- Carries one battery pack on the outside of a drone's two legs on that side. Packs are changed many times a day, and the pack has to stay put while its straps are open.
- Pack: 226 mm long, 106 high, 70 deep, 2.2 kg, with hard end caps. It rests on 3 mm foam behind and below.
- Datum: centre of the pack's back; x along the pack, y down the legs, which lean 21° from the vertical.
- Four collars on the legs, each with a flat face 38 × 10 mm, at (±100, ±45). Each has two M3 threads, at 14.5 mm to either side along x.
- Two 25 mm straps pass round pack and tray at x = ±52.
- Landing: 10 g, so 200 N down the legs.
- 240 a year, in spray.

A back, a shelf and two end stops are all flat, so one laser-cut blank with three bends makes the tray. 5052-H32 bends well at 1.5 mm with a 1.5 mm inside radius.

The ledge runs 218 mm, under nearly the whole pack, and stands 28 mm out. At 10 g its pads load it with 200 N about 19 mm from the bend: 3,800 N mm over 82 mm³ gives some 46 MPa. The corners will see more, but the metal yields only at 193.

Two lips, 30 mm wide and 14 mm high, stand beside the end caps with 1 mm of play. The pack can't slide off sideways while the straps are open, and still lifts straight out.

The back is 222 mm wide and grows to 242 mm only at the collar rows, where eight 3.4 mm holes take the screws. Its edge stands back beside each bend as relief.

The model, in CadQuery:

```python
"""Pack tray. The pack stands on its ledge, between two lips, with the straps open.

z runs outward from the collars' faces; the pack's back lies at z = 4.5.
"""

import cadquery as cq


def square(x, y):
    """Four places, symmetric about both axes."""
    return [(sx * x, sy * y) for sx, sy in CORNERS]


CORNERS = ((-1, -1), (1, -1), (1, 1), (-1, 1))
CLEAR = {2.5: 2.9, 3: 3.4, 4: 4.5}
LEG_X = 100
COLLAR_SCREW_X = 14.5
PACK = (226, 70, 106)
PAD_T = 3
TRAY_T = 1.5
TRAY_BEND = 1.5
TRAY_R = 3
TRAY_ROWS, TRAY_EAR = (-45, 45), (242, 16)                # two collars on each leg take the pack's moment as a couple
LEDGE_H = 28
LEDGE_W = 218
LIP_H, LIP_W, LIP_PLAY = 14, 30, 1                        # beside the pack's hard end caps
TRAY_HOLES = [(x + dx, y) for x, y in square(LEG_X, TRAY_ROWS[1]) for dx in (-COLLAR_SCREW_X, COLLAR_SCREW_X)]
LEDGE_Y, LIP_X = PACK[2] / 2 + PAD_T - TRAY_BEND, PACK[0] / 2 + LIP_PLAY - TRAY_BEND      # where the bends start
LIPS = [(cq.Location((side * LIP_X, 0, 0), (0, 0, 1), -90 * side), LIP_W, LIP_H) for side in (-1, 1)]
TRAY_FLANGES = [*LIPS, (cq.Location((0, LEDGE_Y, 0)), LEDGE_W, LEDGE_H)]


def tray_back():
    """The flat back: y runs down the leg. Its edge stands back from the bends, as their relief."""
    ears = cq.Workplane("XY").pushPoints([(0, y) for y in TRAY_ROWS]).rect(*TRAY_EAR).extrude(TRAY_T)
    return (
        cq.Workplane("XY")
        .rect(2 * (LIP_X - TRAY_BEND), 2 * TRAY_ROWS[1])
        .extrude(TRAY_T)
        .union(ears)
        .edges("|Z")
        .fillet(TRAY_R)
        .cut(cq.Workplane("XY").pushPoints(TRAY_HOLES).circle(CLEAR[3] / 2).extrude(TRAY_T))
    )


def tray_flange(width, height):
    """A bent flange, with the flat tab that joins it to the back."""
    outer = TRAY_BEND + TRAY_T
    return (
        cq.Workplane("YZ")
        .moveTo(-2 * TRAY_BEND, 0)
        .lineTo(0, 0)
        .tangentArcPoint((outer, outer), relative=False)
        .lineTo(outer, height)
        .lineTo(TRAY_BEND, height)
        .lineTo(TRAY_BEND, outer)
        .tangentArcPoint((0, TRAY_T), relative=False)
        .lineTo(-2 * TRAY_BEND, TRAY_T)
        .close()
        .extrude(width / 2, both=True)
        .edges("|Y and >Z")
        .fillet(TRAY_R)
    )


tray = tray_back()
for place, width, height in TRAY_FLANGES:
    tray = tray.union(cq.Workplane(obj=tray_flange(width, height).val().moved(place)))

result = tray
```
